A robot arm's position sensors keep their count on two lithium cells. The cells sit on a small circuit board behind an opening in the arm's connector panel. We need the cover for it, and the board should come out with the cover, so that cells are changed at a table. 500 a year.

- Opening: 62 × 104 mm. Round it, the panel has four M4 threads at 74 × 114 mm spacing.
- Sealing: a 2 mm rubber gasket, 88 × 128 mm outside, pressed to 1.6 mm.
- Board: 54 × 96 mm, with four M3 holes at 44 × 86 mm spacing, held about 6 mm off the cover on bought press-in standoffs with a 4.2 mm shank.
- Resin dust outside; opened every few years.

Cover and board carrier are the same flat plate here, which is what lets the board come out with it. It is 88 × 128 mm, exactly the gasket's outline, so the rubber is covered to its edge and doesn't catch dust.

Four screws must press the gasket evenly over spans of up to 114 mm, and with solid rubber this cover doesn't manage it. Even a soft grade, 13 mm wide and pressed to 1.6 mm, pushes back with some 5 N/mm. Under that load half the cover, 44 × 2 mm in section, would bow by about 1.9 mm, while the squeeze is only 0.4 mm: the middle of each long side stays loose and lets dust in. So the cover goes on soft closed-cell sponge rubber of the same size, which takes no more than 0.035 N/mm² to squeeze by a quarter, and a spacer sleeve 1.6 mm long and 8 mm across round each screw sets the gap. The gasket's designer is asked for that rubber, and for four screw holes of 8.5 mm instead of 4.5 to take the sleeves. Over its 13 mm of width the sponge pushes back with 0.46 N/mm at most. The bow then stays under 0.2 mm, which leaves the middle of each long side at least half its squeeze. With that gasket mild steel of 2 mm needs no folded rim, and it gives the press-in standoffs something to grip.

The four screw holes are 4.5 mm and laser cut with the outline. The four standoff holes are drilled to 4.2 mm instead, because a press fit wants a rounder, truer hole than the laser leaves. They lie inside the panel's opening, so board and standoffs pass through it. Corners have a 6 mm radius. Tumbling takes off the burrs, and powder coating protects the steel. The standoff holes are plugged while it is sprayed, for a coat of 0.08 mm would narrow them to about 4.04 mm; the standoffs are pressed in afterwards.

The model, in CadQuery, is of the bare cover alone; gasket, spacer sleeves and standoffs are pieces of their own:

```python
"""Battery hatch."""

import cadquery as cq

CLEAR = {3: 3.4, 4: 4.5, 5: 5.5, 6: 6.6, 8: 9, 10: 11, 12: 13.5, 16: 17.5, 20: 22}


def corners(x, y):
    return [(i * x, j * y) for i, j in ((1, 1), (-1, 1), (-1, -1), (1, -1))]


HATCH_T = 2  # stiff enough for a gasket of soft sponge rubber, not for a solid one
HATCH_SCREWS = corners(37, 57)
BOARD_SCREWS = corners(22, 43)  # the standoffs' holes here are plugged during powder coating

result = (
    cq.Workplane("XY")
    .box(88, 128, HATCH_T, centered=(True, True, False))
    .edges("|Z")
    .fillet(6)
    .faces(">Z")
    .workplane(origin=(0, 0, HATCH_T))
    .pushPoints(HATCH_SCREWS)
    .hole(CLEAR[4])
    .pushPoints(BOARD_SCREWS)
    .hole(4.2)
)
```
